Each steering column of the vehicle needs a bearing support at its top. Take the column's axis as datum.

- Two frame rails run fore and aft, centred 55 mm to each side. They are 30 mm wide, their tops are level, and each has a vertical passage for an M8 bolt abreast of the column.
- A flanged bronze bush carries the column's 20 mm journal. It is 24 mm outside and 8 mm long, with a 42 mm flange underneath.
- At the front column an angle sensor sits on top. Its two M4 screws are 27 mm to each side, on the line through the rail bolts.

The column is lowered in from above once the frame is welded, and must come out the same way. When the steering stalls against a wedged wheel, the journal pushes sideways with about 10 kN. The tie rods slope down to the wheels, so a stall can also lift the column against the bush's flange, with up to about 5 kN. Two a year, in mud and damp.

The column has to lift out, so this is a loose plate bolted across both rails, not part of the weldment.

It is laser-cut from 8 mm S235, 64 by 140 mm, which reaches the rails' outer faces. The thickness equals the bush's length. The 24 mm seat is reamed after cutting, since a laser edge is too rough for a press fit. Across the bore, 40 × 8 mm of steel is left, and 10 kN makes 31 MPa there. Pressure on the bush seat is 10,000 / (24 × 8) = 52 MPa.

The lift is the harder load, as it bends the plate between bolts 110 mm apart. Clamped at both rails, the plate sees 5,000 × 110 / 8 = 69 N m on a section of 40 × 8² / 6 = 427 mm³, which makes 161 MPa, or 192 with the 31 above; S235 yields at 235. With loose bolts the bending doubles to 322 MPa and the plate takes a set, so they must be kept tight.

Two 9 mm holes take the M8 bolts and leave room to line up the column. In a full stall the plate may slip until the bolts bear; at 5 kN each they see about 137 MPa in shear. Each slip can slacken them, so after a full stall they are tightened again, to 25 N m for class 8.8. The M4 sensor holes are tapped in both plates, so one piece serves either end.

The model, in build123d:

```python
"""Column head."""

import math
from build123d import *

CUT = Mode.SUBTRACT
SIDES = (-1, 1)
CLEAR = {3: 3.4, 4: 4.5, 5: 5.5, 6: 6.6, 8: 9, 10: 11, 12: 13.5}
RAIL_Y = 55
RAIL_W = 30
RAIL_SIDE = RAIL_Y + RAIL_W / 2
PLATE_T = 8
COLUMN_BUSH_D = 24


def polar(r, degrees):
    return Vector(r, 0, 0).rotate(Axis.Z, degrees)


def outline(corners):
    """The face inside a line drawn anticlockwise round points (x, y) and circles (x, y, r); r is negative in a hollow."""
    circles = [(Vector(c[0], c[1]), c[2] if len(c) > 2 else 0) for c in corners]
    pairs = list(zip(circles, circles[1:] + circles[:1]))
    normals = [math.degrees(math.atan2((b - a).Y, (b - a).X) - math.acos((ra - rb) / (b - a).length)) for (a, ra), (b, rb) in pairs]
    edges = []
    for ((a, ra), (b, rb)), before, after in zip(pairs, normals[-1:] + normals, normals):
        if ra:
            sweep = (after - before) % 360 - (360 if ra < 0 else 0)
            edges.append(Edge.make_three_point_arc(a + polar(ra, before), a + polar(ra, before + sweep / 2), a + polar(ra, after)))
        edges.append(Edge.make_line(a + polar(ra, after), b + polar(rb, after)))
    return Face(Wire(edges))


def oblong(x0, x1, y0, y1, r=0):
    return [(x1 - r, y0 + r, r), (x1 - r, y1 - r, r), (x0 + r, y1 - r, r), (x0 + r, y0 + r, r)]


def holes(d, places):
    return [(d, tuple(p)[:2]) for p in places]


def plate(t, corners, *hole_sets):
    """A flat plate on z = 0 with round holes."""
    with BuildPart() as flat:
        with BuildSketch():
            add(outline(corners))
            for d, at in (hole for hole_set in hole_sets for hole in hole_set):
                with Locations(at):
                    Circle(d / 2, mode=CUT)
        extrude(amount=t)
    return flat.part


result = plate(PLATE_T, oblong(-32, 32, -RAIL_SIDE, RAIL_SIDE, 6), holes(COLUMN_BUSH_D, [(0, 0)]), holes(CLEAR[8], [(0, s * RAIL_Y) for s in SIDES]), holes(4, [(0, s * 27) for s in SIDES]))
```
